The carriage of a sprue picker slides along its beam on two round shafts. This is one of them.

Datum: the floor of the seat in the beam's end plate.
- End plate: a 20 mm bore, 6 mm deep. Behind its floor a 9 mm hole leads through 18 mm of metal to a screw head's seat.
- Root bracket: a blind 20 mm bore that begins at 524 mm and ends at 551 mm.
- Ball bushes for 20 mm shafts run along the free length, all day, on bare balls.
- Loads: when the arm hits its stop, 575 N across each shaft, at worst in the middle of the 518 mm between the seats. When the lowered arm is blocked, a couple of 239 N·m on one shaft, through two bushes 100 mm apart, at worst at 394 and 494 mm.
- It must not shift lengthways, and must come out for replacement.
- 600 a year, two in each robot.

Balls running on bare steel need a hard, ground surface, and that is sold by the metre. The shaft is a length of hardened shafting, 20 h6, cut to 550 mm. This leaves 1 mm before the floor of the root bracket's bore, so the shaft always seats against the end plate.

Taken as a beam on two supports, it sees 575 × 518 / 4 = 74 N·m at the moment of the stop and bends by about 1 mm. The blocked arm is worse: 239 / 0.518 × 0.388 = 179 N·m at the outer bush, or 228 MPa, which hardened shafting bears.

One end has an M8 thread, 16 mm deep, for a screw through the end plate. The other end only slides into its bore, so a single screw holds the shaft. With rails and end plate off, it draws out. Both ends have 1 mm chamfers, which lead them into the seats and spare the bushes' balls when the shaft is threaded through.

The part in CadQuery (millimetres):

```python
"""Guide shaft. Hardened and ground shafting, 20 h6."""

import cadquery as cq

COARSE = {3: 0.5, 4: 0.7, 5: 0.8, 6: 1, 8: 1.25, 10: 1.5, 12: 1.75, 16: 2}
GUIDE_D = 20
GUIDE_X = (-660, -110)


def tapped(d, depth):
    """A blind tapped hole, down from the origin; it ends in the drill's point."""
    pitch = COARSE[d]
    small, deep = round(d - pitch + 0.01, 1), depth + 3 * pitch
    return (
        cq.Workplane("XZ")
        .polyline([
            (0, 0),
            (d / 2, 0),
            (d / 2, -depth),
            (small / 2, -depth),
            (small / 2, -deep),
            (0, -deep - 0.3 * small),
        ])
        .close()
        .revolve(360, (0, 0), (0, 1))
    )


shaft = (
    cq.Workplane("XY")
    .circle(GUIDE_D / 2)
    .extrude(GUIDE_X[0] - GUIDE_X[1])
    .edges("%CIRCLE")
    .chamfer(1)
    .cut(tapped(8, 16))
)

result = shaft
```
